- Drives the hollow input shaft of the reducer that rolls a robot's forearm.
- Datum: the shaft's flange face, 68 mm across, with four M4 threads on a 59 mm circle, 6 mm deep. A spigot of 44.98 mm stands 12 mm out of it, and cables run through the shaft.
- The housing's wall lies 14 mm from the flange face and doesn't turn.
- A pinion with 30 teeth, module 1.5 and 20° pressure angle runs 61.5 mm off the axis. It spans the whole space between flange and wall.
- The motor gives the pinion up to 4.46 N m. This gear reaches 3,330 rpm in both directions, greased.
- The centres can close by 0.19 mm, and the pair must still run freely. The pinion supplies half of the backlash.
- 600 a year.

Space along the axis is the problem here: 14 mm between the flange and a fixed wall. The gear is 12 mm wide and runs 2 mm clear of the wall. Its four screw heads are sunk 4.5 mm, so none of them can touch.

Centre distance and pinion give 2 × 61.5 / 1.5 - 30 = 52 teeth. The ring between the 45 mm bore and the tooth roots is 14.6 mm wide. The 8 mm counterbores fit into it with 3 mm left towards the bore and 3.6 mm towards the roots.

The tooth force is only 4.46 / 0.0225 = 198 N, so the teeth are hardened against wear. The gear is turned, drilled and hobbed from 16MnCr5, with grinding stock left on the flanks, then case-hardened. The bore is ground next, as it centres the gear, and the flanks last, true to the bore. With the centres closed, only 0.02 mm of backlash is left, and the quench can warp the teeth by more than that.

Closing the centres by 0.19 mm takes 2 × 0.19 × tan 20° = 0.14 mm of backlash. Thinning each gear's teeth by 0.08 mm provides 0.16 mm.

CAD program (build123d, mm):

```python
"""The gear on the reducer's hollow input shaft. Its face towards the housing's wall is on z = 0; the face on the shaft's flange is on z = 12."""

import math
from collections import namedtuple
from build123d import *

Z = Vector(0, 0, 1)


def polar(radius, angle):
    return radius * math.cos(math.radians(angle)), radius * math.sin(math.radians(angle))


def circle_of(count, pcd, first=0):
    return [polar(pcd / 2, first + 360 * k / count) for k in range(count)]


def on(axis, level, points, centre=(0, 0, 0)):
    """Points (u, v) in the plane across an axis: u, v are y, z across x; x, z across y; x, y across z."""
    return [Vector({"X": (level, u, v), "Y": (u, level, v), "Z": (u, v, level)}[axis]) + Vector(centre) for u, v in points]


Metric = namedtuple("Metric", "pitch core clearance counterbore head key")
METRIC = {3: Metric(0.5, 2.5, 3.4, 6.5, 5.5, 2.5), 4: Metric(0.7, 3.3, 4.5, 8, 7, 3), 5: Metric(0.8, 4.2, 5.5, 10, 8.5, 4), 6: Metric(1, 5, 6.6, 11, 10, 5),
          8: Metric(1.25, 6.8, 9, 15, 13, 6), 10: Metric(1.5, 8.5, 11, 18, 16, 8), 12: Metric(1.75, 10.2, 13.5, 22, 18, 10)}
POINT = 0.3  # a drill's point, in diameters
PRESSURE = math.radians(20)
J4_BACKLASH = 0.08
Holes = namedtuple("Holes", "name kind spots out d depth sink_d sink fine", defaults=(0, 0, 0))  # spots lie on the face that bears; out points to the tool; fine: the pitch, if not coarse
Turned = namedtuple("Turned", "outside inside")  # both (radius, z), z rising
Gear = namedtuple("Gear", "module teeth z0 z1 backlash")


def clear(name, size, spots, out, depth, sink=0):
    return Holes(name, "drill", spots, out, METRIC[size].clearance, depth, METRIC[size].counterbore if sink else 0, sink)


def drill_of(holes):
    """Diameter and depth of the drill that opens these holes."""
    if holes.kind == "tap":
        return holes.d - holes.fine if holes.fine else METRIC[holes.d].core, holes.depth + 2 * (holes.fine or METRIC[holes.d].pitch)
    return (round(holes.d - (0.2 if holes.d < 13 else 0.5), 1), holes.depth + 1) if holes.kind == "ream" else (holes.d, holes.depth)


J4_GEAR = Gear(1.5, 52, 0, 12, J4_BACKLASH)
J4_INPUT_D = 45
J4_GEAR_BOLTS = circle_of(4, 59, 45)


def outline(points, plane=Plane.XY):
    """A face through points (u, v); a third number rounds that corner, or chamfers it if it is negative."""
    corners, spans = [Vector(*p[:2]) for p in points], []
    for k, (p, corner) in enumerate(zip(points, corners)):
        if len(p) == 2:
            spans.append([corner])
            continue
        a, b = ((other - corner).normalized() for other in (corners[k - 1], corners[(k + 1) % len(corners)]))
        if p[2] < 0:
            spans.append([corner - a * p[2], corner - b * p[2]])
            continue
        half = math.acos(a.dot(b)) / 2
        leg, rise = p[2] / math.tan(half), p[2] / math.sin(half) - p[2]
        spans.append([corner + a * leg, corner + (a + b).normalized() * rise, corner + b * leg])
    edges = []
    for span, following in zip(spans, spans[1:] + spans[:1]):
        edges += [(Edge.make_three_point_arc if len(span) == 3 else Edge.make_line)(*span)] if len(span) > 1 else []
        edges += [Edge.make_line(span[-1], following[0])] if (span[-1] - following[0]).length > 1e-6 else []
    return plane * Face(Wire(edges))


def half_section(points, axis="Z", origin=(0, 0, 0)):
    """The face (radius, height) that is revolved about an axis."""
    return outline(points, {"X": Plane.ZX, "Y": Plane.ZY, "Z": Plane.XZ}[axis]).translate(origin)


def lathe_section(piece):
    return half_section(piece.outside + piece.inside[::-1])


def drilled(*groups):
    """What drills, taps and reamers take out: threads at their major diameter, the drill's point below."""
    cutters = []
    for h in groups:
        drill, deep = drill_of(h)
        wall = [(h.d / 2, 0), (h.d / 2, -h.depth)] + ([(drill / 2, -h.depth), (drill / 2, -deep)] if deep > h.depth else [])
        mouth = [(0, h.sink), (h.sink_d / 2, h.sink), (h.sink_d / 2, 0)] if h.sink else [(0, 0)]
        one = Solid.revolve(half_section([*mouth, *wall, (0, -deep - POINT * drill)]), 360, Axis.Z)
        cutters += [one.moved(Plane(spot, z_dir=h.out).location) for spot in h.spots]
    return cutters


def involute_teeth(gear, turn=0):
    """The outline of a spur gear, with a tooth on +x before it is turned."""
    pitch = gear.module * gear.teeth / 2
    base, tip, root = pitch * math.cos(PRESSURE), pitch + gear.module, pitch - 1.25 * gear.module
    unwound = lambda r: math.tan(math.acos(base / r)) - math.acos(base / r)
    half = lambda r: math.degrees((math.pi * gear.module / 2 - gear.backlash) / (2 * pitch) + unwound(pitch) - unwound(max(r, base)))
    radii, step, edges = [root + (tip - root) * k / 4 for k in range(5)], 360 / gear.teeth, []
    for k in range(gear.teeth):
        at = turn + k * step
        up, down = [polar(r, at - half(r)) for r in radii], [polar(r, at + half(r)) for r in radii[::-1]]
        edges += [Edge.make_spline([Vector(p) for p in up]), Edge.make_three_point_arc(up[-1], polar(tip, at), down[0]), Edge.make_spline([Vector(p) for p in down]),
                  Edge.make_three_point_arc(down[-1], polar(root, at + step / 2), polar(root, at + step - half(root)))]
    return Face(Wire(edges))


def keyway(key, z):
    """The slot in a hub, on its +x side."""
    return outline([(0, -key.wide / 2), (key.hub, -key.wide / 2), (key.hub, key.wide / 2), (0, key.wide / 2)], Plane.XY.offset(z))


def tip_radius(gear):
    return gear.module * (gear.teeth / 2 + 1)


def gear_blank(gear, inside, hub=()):
    return Turned([*hub, (tip_radius(gear), gear.z0, -0.4), (tip_radius(gear), gear.z1, -0.4)], inside)


J4_GEAR_BLANK = gear_blank(J4_GEAR, [(J4_INPUT_D / 2, z, -0.5) for z in (J4_GEAR.z0, J4_GEAR.z1)])
J4_GEAR_HOLES = clear("hub screws", 4, on("Z", 4.5, J4_GEAR_BOLTS), -Z, 8.5, sink=4.5)
gear = J4_GEAR
blank = J4_GEAR_BLANK
holes = J4_GEAR_HOLES
key = None

with BuildPart() as p:
    revolve(lathe_section(blank), Axis.Z)
    with BuildSketch(Plane.XY.offset(gear.z0)):
        Circle(tip_radius(gear) + 2)
        add(involute_teeth(gear), mode=Mode.SUBTRACT)
    extrude(amount=gear.z1 - gear.z0, mode=Mode.SUBTRACT)
    if holes:
        add(drilled(holes), mode=Mode.SUBTRACT)
    if key:
        extrude(keyway(key, 0), gear.z1, mode=Mode.SUBTRACT)

result = p.part
```
